Job: the contact face on a patrol robot's tail, against which a charging dock presses. Each robot has one for plus and one for minus, so 400 are needed a year.

- The dock's sprung contact has a round 4 mm tip. It lands up to 30 mm to either side of the middle and 3 mm up or down.
- It carries 10 A at 48 V for hours, outdoors, with thousands of dockings.
- The two faces lie one above the other, 20 mm between centres, with at least 8 mm of air between them.
- The part lies in a pocket of a plastic block, cut to suit it. The block's face is 4.5 mm above the pocket's floor, and the contact face must stand proud of it.
- Two M4 screws come from behind, 80 mm apart, and reach 6.2 mm above the pocket's floor. Brass sleeves round them end at that floor and bring the current.

Long docking at 10 A wants low contact resistance, and rain wants a surface that does not tarnish. I choose copper with 10 µm of nickel.

The strip is 10 mm wide, so a 4 mm tip that lands 3 mm off still bears fully, and 10 mm of air remains to its neighbour. It is 110 mm long. The threaded holes, 80 mm apart, go right through; their edges lie 38 mm from the middle, while the tip's edge reaches only 32, so it never drops into one.

The screws set the thickness. At 6.35 mm, a stock gauge, their ends lie nominally 0.15 mm below the face, and the strip stands 1.85 mm proud of the block. An M4 x 12 screw may be up to 0.35 mm over length, and its end then stands 0.2 mm above the face; that does no harm, as the tip never comes there. Its back rests on the brass sleeves, so current does not depend on the threads.

The outline is laser-cut with 2 mm corners, the holes are tapped in a jig, and the edges are tumbled before plating.

CAD program (build123d, mm):

```python
"""Charging strip."""

from build123d import *

STRIP_L = 110
STRIP_W = 10
STRIP_T = 6.35
STRIP_SCREWS = 80
SIDES = (-1, 1)
CUT = Mode.SUBTRACT


def slab(w, l, z0, z1, r=0, spots=((0, 0),), mode=Mode.ADD, plane=Plane.XY):
    with BuildSketch(plane.offset(z0)) as sketch:
        with Locations(*spots):
            RectangleRounded(w, l, r) if r else Rectangle(w, l)
    extrude(sketch.sketch, z1 - z0, dir=plane.z_dir, mode=mode)


def boss(d, z0, z1, spots=((0, 0),), mode=Mode.ADD, plane=Plane.XY):
    with BuildSketch(plane.offset(z0)) as sketch:
        with Locations(*spots):
            Circle(d / 2)
    extrude(sketch.sketch, z1 - z0, dir=plane.z_dir, mode=mode)


with BuildPart() as strip:
    slab(STRIP_L, STRIP_W, 0, STRIP_T, 2)
    boss(4, 0, STRIP_T, [(s * STRIP_SCREWS / 2, 0) for s in SIDES], CUT)

result = strip.part
```
